When a floppy disk is ejected, something must stop it from shooting out. The same lever must also refuse a disk put in the wrong way.

Datum: pivot axis and top of the housing's deck; x toward the rear, y toward the disk's middle.

- Pivot: 3 mm stud; its flange, 5.6 mm across, is 1.4 mm above the deck.
- Disk: slides rearward along x below the deck, z -1.3 to -4.6, side edge at y -3.2. Only a correct disk has a bevelled leading corner here.
- Deck: 0.8 mm thick, with a notch from x -30.6 to -24.2, open to the side and closed at y 0.
- Spring: about 6 N, from the lever to a post at (27.5, 2.8), z 3.6.
- Press on the disk's edge with about 1.3 N.
- Stop a square corner pushed with 15 N.
- Side wall at y -9.3.
- 300,000 a year.

One shoe can do both jobs, since only a correct disk brings a slope with it. The shoe hangs 3.4 mm down through the deck's notch and rests against the notch's end, in the disk's way. A bevelled corner slides on the shoe's rounded front edge and swings the lever out by about 6 degrees, which still clears the side wall. A square corner meets the shoe's flat front, at most 3.2 mm off the pivot's line, so the push has little leverage, and the spring and friction hold the lever.

The arm is some 29 mm long. For 1.3 N at the shoe, a 6 N spring needs a lever of about 6 mm, and that places the hook. Its nose overhangs so that the spring cannot slip off.

I mould it in acetal, which rubs quietly on the case. A 15 N push acts about 3.3 mm below the middle of the arm, which is 4.6 mm wide and 2 mm thick there; that gives some 16 MPa, well within acetal. Round the pivot the lever is thinned to 1.2 mm, to run under the stud's flange.

CAD program (CadQuery, mm):

```python
"""Brake lever. Its shoe rubs on the disk's edge. Only the case's bevelled corner turns it aside: a square corner butts on it, in line with the pivot."""

import cadquery as cq

HOUSING_TOP = 22.4
LEVER_T = 1.2
STUD_D = 3
BRAKE_HOOK = (-1.5, 6)
BRAKE_T = 2
SHOE_X, SHOE_W, LEVER_DROP = (-30, -29, -24.5), 3.6, 3.4  # the brake's shoe: its square face, the end of its tip, and its heel
SPRING_Z = 26
DRAFT = 0.5


def outline(*corners):
    """A polygon; a third number rounds that corner."""
    points = [c[:2] for c in corners]
    shape = cq.Sketch().polygon(points + points[:1])
    for x, y, radius in (c for c in corners if len(c) == 3):
        shape = shape.reset().vertices(cq.NearestToPointSelector((x, y, 0))).fillet(radius)
    return shape.reset()


def spring_hook(at, nose):
    """A post with a nose that overhangs the lever's edge."""
    top = SPRING_Z - HOUSING_TOP + 0.4
    post = cq.Workplane("XY", origin=(*at, LEVER_T)).rect(1.8, 1.8).extrude(top - LEVER_T)
    cap = (
        cq.Workplane("XY", origin=(at[0] + nose[0] / 2, at[1] + nose[1] / 2, top))
        .rect(1.8 + abs(nose[0]), 1.8 + abs(nose[1]))
        .extrude(0.9)
    )
    return post.union(cap)


(face, tip, heel), (hook_x, hook_y) = SHOE_X, BRAKE_HOOK
plate = outline(
    (0, -2.9), (2.5, 1), (hook_x + 1.6, hook_y + 1.2, 0.6), (hook_x - 0.9, hook_y + 1.2), (hook_x - 0.9, 3.5), (-4.5, 1.5, 1),
    (face, 1, 0.5), (face, -SHOE_W), (heel, -SHOE_W),
)
lever = (
    cq.Workplane("XY")
    .placeSketch(plate)
    .extrude(BRAKE_T)
    .union(cq.Workplane("XY").circle(3).extrude(BRAKE_T))
    .cut(cq.Workplane("XY").circle((STUD_D + 0.2) / 2).extrude(BRAKE_T))
)

# seat of the stud's flange
lever = lever.cut(cq.Workplane("XY", origin=(0, 0, LEVER_T)).circle(3.2).extrude(BRAKE_T))

shoe = outline((face, -SHOE_W), (heel, -SHOE_W), (heel, 1 - SHOE_W), (tip, 0), (face, 0, 0.2))
lever = lever.union(cq.Workplane("XY").placeSketch(shoe).extrude(-LEVER_DROP, taper=DRAFT))
lever = lever.union(spring_hook(BRAKE_HOOK, (-0.8, 0)))

result = lever
```
